A data radio's whip aerial stands on top of a plastic mast on a survey boat. The mast ends in a standard G1 pipe union, and this part joins aerial to union.

Datum: the union's end face, z upward.

- The union's bore is 21 mm; its end face is flat outside that.
- The union nut has 30.3 mm clear inside its thread and 25 mm of depth. Its lip is 5 mm thick with a 28 mm mouth.
- The aerial has an M10 stud 20 mm long and a round foot of 14 mm. Its thin coaxial lead comes up the mast to the stud's lower end.
- The aerial must come off with its base for transport, without twisting the lead.
- Wind and the odd knock on a 96 mm whip; sun and rain.
- Ten a year.

Because the lead must not twist, the part is shaped like the loose half of a pipe union: the nut turns and the base stays still. It is turned from PVC bar, the material of the union. It does not corrode and does not screen the aerial.

A pilot of 20.8 mm reaches 4 mm into the bore and centres the base. The flange is 30 mm across and 7 mm thick. It just passes the nut's thread and is caught by the 28 mm lip. Above it a 27.5 mm neck fills the nut's mouth, so little water gets in.

The M10 thread runs right through, 31 mm in all. The stud takes the top 20 mm, and the lead reaches it from below. The total height of 27 mm over the end face keeps the aerial's foot clear of the nut. The top tapers to 17.5 mm, which seats the 14 mm foot and lets rain run off.

The part in FreeCAD (millimetres):

```python
"""Aerial base."""

import FreeCAD as App
import Part
from FreeCAD import Vector

PIPE_BORE = 21
INSERT_FLANGE_D, INSERT_FLANGE, INSERT_NECK_D, INSERT_PILOT = 30, 7, 27.5, 4  # the loose end of a G1 union
AERIAL_BASE_H = 27
AERIAL_THREAD = 10


def union_insert(neck_top, depth=INSERT_PILOT):
    """What a union nut holds: pilot, flange and neck."""
    pilot = PIPE_BORE - 0.2
    lead_in = Part.makeCone(pilot / 2 - 0.8, pilot / 2, 0.8, Vector(0, 0, -depth))
    spigot = Part.makeCylinder(pilot / 2, depth - 0.8, Vector(0, 0, 0.8 - depth))
    flange = Part.makeCylinder(INSERT_FLANGE_D / 2, INSERT_FLANGE)
    neck = Part.makeCylinder(INSERT_NECK_D / 2, neck_top - INSERT_FLANGE, Vector(0, 0, INSERT_FLANGE))
    return lead_in.multiFuse([spigot, flange, neck])


top = Part.makeCone(INSERT_NECK_D / 2, (INSERT_NECK_D - 10) / 2, 6, Vector(0, 0, AERIAL_BASE_H - 6))
base = union_insert(AERIAL_BASE_H - 6).fuse(top).removeSplitter()
base = base.cut(Part.makeCylinder(AERIAL_THREAD / 2, AERIAL_BASE_H + INSERT_PILOT + 2,
                                  Vector(0, 0, -INSERT_PILOT - 1)))  # M10

result = base
Part.show(result)
```
